- Closes a round opening in the hollow lower arm of a palletizing robot and holds the gland through which the cable bundle passes.
- Datum: centre of the opening, on the arm's flat cast face.
- Opening: Ø64. Around it, four M5 threads, right through the 8 mm wall, at x = ±38, y = ±38.
- Gland: thread M40×1.5, 10 long, on the datum. Its hexagon, 46 across flats, sits inside the arm. The locknut, 50 across flats and 6 thick, goes outside.
- The cables tug with up to 100 N as the arm moves.
- Sack dust must stay out; the opening is also the way in for a fitter's hand tools.
- Two openings per robot, so 800 a year.

This can be a flat plate, so it is laser-cut from DC01, tumbled and painted. No bend or tool is needed.

The gland decides the thickness. Its thread is 10 long and the nut takes 6, which leaves at most 4 for the sheet. At 2.28 the nut still has its full thread, and the plate is stiff enough for a 100 N tug across a 64 mm opening.

The outline is 96 square with 8 mm corners. It overlaps the opening by 16 on every side and leaves 10 from each screw's centre to the edge. The four holes are 5.5, and the middle one is 40.5 for the M40 thread.

The gland's hexagon is 53 over its corners and passes the Ø64 opening. Cover, gland and nut can therefore be joined on the bench and fitted as one.

The bare plate does not keep sack dust out. The arm's face is as cast, so gaps of some tenths of a millimetre can stay between the screws, and fine dust passes them. The cover is therefore laid in a 3 mm bead of sealant, 5 outside the opening's edge. The screws stand outside that bead, so threadlocker on them closes their through threads. Both are renewed each time the cover has been off.

The part in CadQuery (millimetres):

```python
"""Arm cover. It is laid in a bead of sealant round the opening, and its screws are set with threadlocker, against dust."""

import cadquery as cq

SHEET = 2.28
CLEAR = {3: 3.4, 4: 4.5, 5: 5.5, 6: 6.6, 8: 9, 10: 11, 12: 13.5, 16: 17.5}
ARM_COVER = (96, 96)
ARM_COVER_HOLES = (76, 76)
GLAND_THREAD = (40, 1.5, 10)

result = (
    cq.Workplane("XY")
    .rect(*ARM_COVER)
    .extrude(SHEET)
    .edges("|Z")
    .fillet(8)
    .faces(">Z")
    .workplane(origin=(0, 0, SHEET))
    .hole(GLAND_THREAD[0] + 0.5)
    .rarray(*ARM_COVER_HOLES, 2, 2)
    .hole(CLEAR[5])
)
```
